- Needed: 300,000 a year, for a robot vacuum cleaner. The piece closes the moving bumper from below, keeps it on the body and ends its stroke.
- Datum: body axis, floor at z 0, nose toward −y; angles from the nose.
- Bumper: lower edge at z 19, outer radius 166 as far as ±85°, then 40 round the ends. Six pilots for 2.2 mm screws at radius 161, ±15°, ±50°, ±80.5°.
- Body ledge: underside at z 22.5. The bumper must not rise toward it; other parts keep it from sinking.
- Stroke 3.5 mm toward +y. Body stops at x ±153 to 159.8 face each other at y −17.0 and −8.0, z 22.5 to 25. More stop lips hang from the ledge to z 19.6 at ±15° and ±30°: the outer ones face inward at radius 153.25, the inner ones outward at 147.8 (±15°) and 148.1 (±30°).
- Keep clear through the stroke: the body's lower wall, radius 146; floor sensors, 34 mm wide, at 0° and ±72.3° out to radius 153; brush recesses of 21 mm radius at (±106.5, −78).
- Stay above z 14 for door sills.
- Dock: its contacts pass under the nose within x ±58, and must not catch on the strip's inner edge.
- Knock: 3.6 kg at 0.29 m/s.

Three jobs meet in one flat ABS moulding: cover, guide and stop.

The band is 3 mm thick, from z 19 down to 16, and runs from 151 mm radius out to the bumper's edge. Below the top 0.8 mm its edges lean 20° from upright. That is too steep for a sill to slide off: one up to 14 mm high passes 2 mm beneath, and one that meets the edge stops the robot as a wall does. Within x ±58 the inner edge is bevelled from below, to about 1.5 mm thick, so that the dock's contacts don't catch on it. The band is cut back round the three sensors. At the brushes the cut-outs are stretched by the 3.5 mm stroke, so the strip never reaches their recesses.

Ribs at ±15°, ±30° and ±86° rise to z 22.35. That leaves 0.15 mm under the ledge: enough to slide, too little to rattle far. The four front ribs also meet the lips.

At each end a post 3 mm wide and 5.5 mm long stands between the body's stops. The gap between them is 9 mm, so 3.5 mm of travel remains.

Screw heads sit in recesses 1.7 mm deep in the underside, so a threshold hardly catches them.

The part in FreeCAD (millimetres):

```python
"""Bumper strip."""

import math
import FreeCAD as App
import Part
from FreeCAD import Vector

SIDES = (1, -1)  # left, right
DRAFT = 0.55
WALL = 2.5
SMALL_CLEAR = 2.4
BUMPER_R = 166
SEAM = 25
LEDGE = SEAM - WALL
STRIP_Z = 16
BUMPER_Z = 19
STRIP_R, STRIP_SCREW_R, STRIP_SCREW_ANGLES = 151, 161, (15, 50, 80.5)
BUMPER_END_R = 40
BUMPER_TRAVEL = 3.5
STOP_POST_X, STOP_POST_Y, STOP_ANGLES = (157.2, 160.2), (-17, -11.5), (15, 30)
CLIFF_ANGLES = (0, 72.3, -72.3)
CLIFF_R = 148.7
BRUSH_AT = (106.5, -78)
RECESS_R = 19

# the walls are upright down to EDGE_Z, then lean in by LEAN on the way to the underside
EDGE_Z = BUMPER_Z - 0.8
LEAN = (EDGE_Z - STRIP_Z) * math.tan(math.radians(20))

ORIGIN, X_AXIS, Z_AXIS = Vector(0, 0, 0), Vector(1, 0, 0), Vector(0, 0, 1)


def polar(radius, angle, about=(0, 0)):
    return about[0] + radius * math.cos(math.radians(angle)), about[1] + radius * math.sin(math.radians(angle))


def both(*points):
    """Each point and its twin on the other side."""
    return [(side * x, *rest) for x, *rest in points for side in SIDES]


def rim(shape, angle, radius):
    """The shape moved to this angle from the nose, with X along the rim and Y inward."""
    return shape.translated(Vector(0, -radius, 0)).rotated(ORIGIN, Z_AXIS, angle)


def polygon(*points):
    return Part.Face(Part.makePolygon([*points, points[0]]))


def hull(radius, centres, z):
    """The band round equal circles, given anticlockwise."""
    pairs = list(zip(centres, centres[1:] + centres[:1]))
    normals = [math.degrees(math.atan2(b[1] - a[1], b[0] - a[0])) - 90 for a, b in pairs]
    edges = []
    for k, (centre, following) in enumerate(pairs):
        start, sweep = normals[k - 1], (normals[k] - normals[k - 1]) % 360
        turn = [Vector(*polar(radius, start + sweep * f, centre), z) for f in (0, 0.5, 1)]
        edges.append(Part.Arc(*turn).toShape())
        edges.append(Part.LineSegment(turn[2], Vector(*polar(radius, normals[k], following), z)).toShape())
    return Part.Wire(edges)


def opening(radius, centres):
    """A cutter round equal circles that widens towards the underside."""
    lip = hull(radius, centres, EDGE_Z)
    flare = Part.makeLoft([hull(radius + LEAN, centres, STRIP_Z), lip], True, True)
    return Part.Face(lip).extrude(Vector(0, 0, 2)).fuse(flare)


STRIP_SCREWS = both(*[polar(STRIP_SCREW_R, angle - 90) for angle in STRIP_SCREW_ANGLES])

# the outer wall: one section turned about the middle, then about the centre of each end
section = polygon(*[Vector(*polar(r, -5), z) for r, z in (
    (STRIP_R - 10, STRIP_Z), (BUMPER_R - LEAN, STRIP_Z), (BUMPER_R, EDGE_Z),
    (BUMPER_R, BUMPER_Z), (STRIP_R - 10, BUMPER_Z))])
front = section.revolve(ORIGIN, Vector(0, 0, -1), 170)
end = section.revolve(Vector(*polar(BUMPER_R - BUMPER_END_R, -5), 0), Z_AXIS, 60)

# the ends stop at a sloping line
along = Vector(40, 9.8, 0).normalize()
across = Vector(-along.y, along.x, 0)
beyond = polygon(*[Vector(140, 0.6, z) + across * y for y, z in (
    (0, BUMPER_Z + 1), (0, EDGE_Z), (-LEAN, STRIP_Z), (-LEAN, STRIP_Z - 1),
    (30, STRIP_Z - 1), (30, BUMPER_Z + 1))]).extrude(along * 45)
end = end.cut(beyond)
strip = front.multiFuse([end, end.mirror(ORIGIN, X_AXIS)]).removeSplitter()

inside = Part.makeCone(STRIP_R + LEAN, STRIP_R, EDGE_Z - STRIP_Z, Vector(0, 0, STRIP_Z))
inside = inside.fuse(Part.makeCylinder(STRIP_R, 2, Vector(0, 0, EDGE_Z)))
strip = strip.cut(inside.rotated(ORIGIN, Z_AXIS, 90))

# round the cliff sensors: cheeks from (19, -8.4) to (25, 3), with corners of radius 6
cheek = math.atan2(25 - 19, 3 + 8.4)
low = (19 - 6 * (1 - math.sin(cheek)) / math.cos(cheek), -8.4 + 6)
high = (25 - 6 * math.cos(cheek), 3 + 6 * math.sin(cheek))
round_sensor = opening(6, [(-low[0], low[1]), low, high, (-high[0], high[1])])
for angle in CLIFF_ANGLES:
    strip = strip.cut(rim(round_sensor, angle, CLIFF_R))

for x, y in both(BRUSH_AT):
    strip = strip.cut(opening(RECESS_R + 3.5, [(x, y - BUMPER_TRAVEL), (x, y)]))

dock_relief = Part.makeCone(STRIP_R + 7.5, STRIP_R - 1, 2.9, Vector(0, 0, STRIP_Z - 1))
strip = strip.cut(dock_relief.common(Part.makeBox(116, 50, 30, Vector(-58, -170, 0))))

# ribs that slide under the ledge, and the posts that end the stroke
rib = Part.makeBox(12, 2, LEDGE - 0.15 - BUMPER_Z, Vector(-6, -1, BUMPER_Z))
ribs = [rim(rib, side * angle, STRIP_R + 1.2) for side in SIDES for angle in (*STOP_ANGLES, 86)]

post_lean = (SEAM + 1 - BUMPER_Z) * math.tan(math.radians(DRAFT))
near, far = -STOP_POST_Y[1] - 0.04, -STOP_POST_Y[0] + 0.04
post = Part.makeWedge(
    STOP_POST_X[0], BUMPER_Z, near, near + post_lean, STOP_POST_X[0] + post_lean,
    STOP_POST_X[1], SEAM + 1, far, far - post_lean, STOP_POST_X[1] - post_lean)
posts = [p.rotated(ORIGIN, X_AXIS, 90) for p in (post, post.mirror(ORIGIN, X_AXIS))]
strip = strip.multiFuse([*ribs, *posts]).removeSplitter()

for x, y in STRIP_SCREWS:
    strip = strip.cut(Part.makeCylinder(4.7 / 2, 2.7, Vector(x, y, STRIP_Z - 1)))
    strip = strip.cut(Part.makeCylinder(SMALL_CLEAR / 2, BUMPER_Z + 1 - STRIP_Z, Vector(x, y, STRIP_Z)))

result = strip.removeSplitter()
Part.show(result)
```
